A motor is shipped with its cable outlet open, so the thread and contacts need cover until the customer plugs in the cable.

- The outlet is a metal tube with an M23 x 1 outside thread, 19.5 mm long from a collar to its mouth. The collar is 27.8 mm across.
- The contact pins end 2 mm inside the mouth and must not be touched.
- The cover is pushed on and pulled off by hand, without tools or turning, and must not fall off in transit.
- It may stand out no more than 3 mm beyond the mouth.
- It must not scratch the thread.
- Dry storage and transport.
- 10,000 a year.

A soft push-on cap does this without a thread of its own. LDPE stretches over the metal thread and can't scratch it, and the shape moulds in one shot.

The cap is 21 mm long with a 1.4 mm floor, so it covers the thread to within 0.3 mm of the collar and ends 1.8 mm beyond the mouth. The floor stays clear of the pins.

If the full length were tight, it would be hard to push on. The bore is therefore wide at the open end, 23.6 mm, and narrows inward. Only the last 2.5 mm before the floor are 22.6 mm, which is 0.4 mm tight on the thread. It starts easily and grips at the end of the stroke. As the bore only ever widens toward the opening, the core pulls straight out.

For the fingers there is a bead, 27 mm across, round the closed end, and six small ribs along the 25.8 mm outside.

CAD program (build123d, mm):

```python
"""Protective cap."""

from build123d import *

THREAD_D = 23
DUST_CAP_D, DUST_CAP, DUST_CAP_WALL, DUST_CAP_BEAD = 25.8, 21, 1.4, (27, 1.8)
CAP_RIBS, CAP_RIB_ANGLE, CAP_RIB_RADII = 6, 12, (0.4, 0.65)
CAP_GRIP = 0.4  # by which the soft cap is tight on the thread
ON_ZERO = (Align.CENTER, Align.CENTER, Align.MIN)


def half_section(points, radii=None):
    """A closed (radius, z) outline to revolve about z; radii rounds the corners of those numbers."""
    with BuildSketch(Plane.XZ) as section:
        Polygon(*points, align=None)
        for k, r in (radii or {}).items():
            fillet(section.vertices().sort_by_distance((*points[k], 0))[0], r)
    return section.sketch


r, bead, bore = DUST_CAP_D / 2, DUST_CAP_BEAD[0] / 2, (THREAD_D - CAP_GRIP) / 2
rim, floor = DUST_CAP - DUST_CAP_BEAD[1], DUST_CAP - DUST_CAP_WALL
with BuildPart() as cap:
    revolve(half_section([(bore + 0.5, 0), (r - 0.1, 0), (r + 0.1, rim), (bead, rim), (bead - 0.05, DUST_CAP), (0, DUST_CAP), (0, floor),
                          (bore, floor), (bore, floor - 2.5), (bore + 0.2, floor - 4)], {4: 0.9}), Axis.Z)
    with PolarLocations(r - 0.2, CAP_RIBS, CAP_RIB_ANGLE):  # grip ribs
        Cone(*CAP_RIB_RADII, rim, align=ON_ZERO)

result = cap.part
```
